At the throat of an astronaut figure's white suit sits a small coloured clasp, for looks only.

- It lies on the front of a torso of 28 mm radius, centred 78 mm above the table.
- The torso wall is 2 mm thick there and has a 2.5 mm hole, square to the front.
- Behind the wall a fixed flange of 25.6 mm radius crosses the hole. The clasp must not touch it.
- The torso ends at 81.4 mm. From 81.5 mm up a collar overhangs it, to a radius of 29.9 mm at its lowest ring and 30.9 mm at its highest.
- It gets wiped and rubbed by pets, so it needs no sharp edges and a colour that lasts.
- It must not be mounted askew by more than the eye notices.
- Yearly need: 100,000.

A piece this small is cheapest as a plain two-plate moulding, in ABS of the final colour, so there is nothing to rub off. ABS also takes glue well.

The pad is 8.8 x 3.8 mm where it meets the torso, and stands 1.5 mm proud of it. Its top edge is at 79.9 mm, 1.6 mm under the collar. The sides have 3° of draft, and a 0.9 mm radius rounds the front edge.

The back is hollowed to the torso's 28 mm radius. That gives the glue an even film, but it hardly keeps the pad level: turned by 5°, the pad rides up by only 0.02 mm. One round peg wouldn't keep it level either, so the pad has two, side by side and 5 mm apart. They are 2.4 mm across, and their play in 2.5 mm holes lets the pad turn by about 1° at most, which puts one end less than 0.2 mm above the other. The torso's designer is asked for these two holes, 2.5 mm to each side of the middle, in place of the one.

The pegs reach 2 mm behind the torso's foremost line, so they end within its wall, 0.4 mm short of the flange. At 2.3 mm they would end only 0.1 mm short of it, which is less than the mouldings may vary.

The part in CadQuery (millimetres):

```python
"""Neck clasp."""

import math
import cadquery as cq

PEG_D = 2.4
TORSO_R, WAIST_Z, SHOULDER_Z = 28, 68, 81.4
CLASP, CLASP_Z = (9, 4), 78
PEG_PITCH = 5  # two pegs side by side keep the clasp level


def slope(degrees):
    return math.tan(math.radians(degrees))


def pad(size, corner, plane, length, draft):
    """A rectangle with round corners, drawn off the plane with draft."""
    less = length * slope(draft)
    base = cq.Sketch().rect(*size).vertices().fillet(corner).reset()
    end = (
        cq.Sketch()
        .rect(size[0] - 2 * less, size[1] - 2 * less)
        .vertices()
        .fillet(max(corner - less, 0.3))
        .reset()
    )
    return (
        cq.Workplane(plane)
        .placeSketch(base, end.moved(cq.Location(cq.Vector(0, 0, length))))
        .loft(ruled=True)
    )


size = CLASP
corner = 1.9
z = CLASP_Z
depth = TORSO_R
proud = 1.5

# the clasp sits on the straight part of the torso, between waist and shoulders
host = cq.Workplane("XY", origin=(0, 0, WAIST_Z)).circle(TORSO_R).extrude(SHOULDER_Z - WAIST_Z)

# the pegs end within the torso's wall, clear of the flange behind it
pegs = (
    cq.Workplane("XZ", origin=(0, -depth - 0.5, z))
    .pushPoints([(-PEG_PITCH / 2, 0), (PEG_PITCH / 2, 0)])
    .circle(PEG_D / 2)
    .extrude(-2.5)
)

result = (
    pad(size, corner, cq.Plane.named("XZ", origin=(0, 2 - depth, z)), 2 + proud, 3)
    .faces("<Y")
    .edges()
    .fillet(0.9)
    .cut(host)
    .union(pegs)
)
```
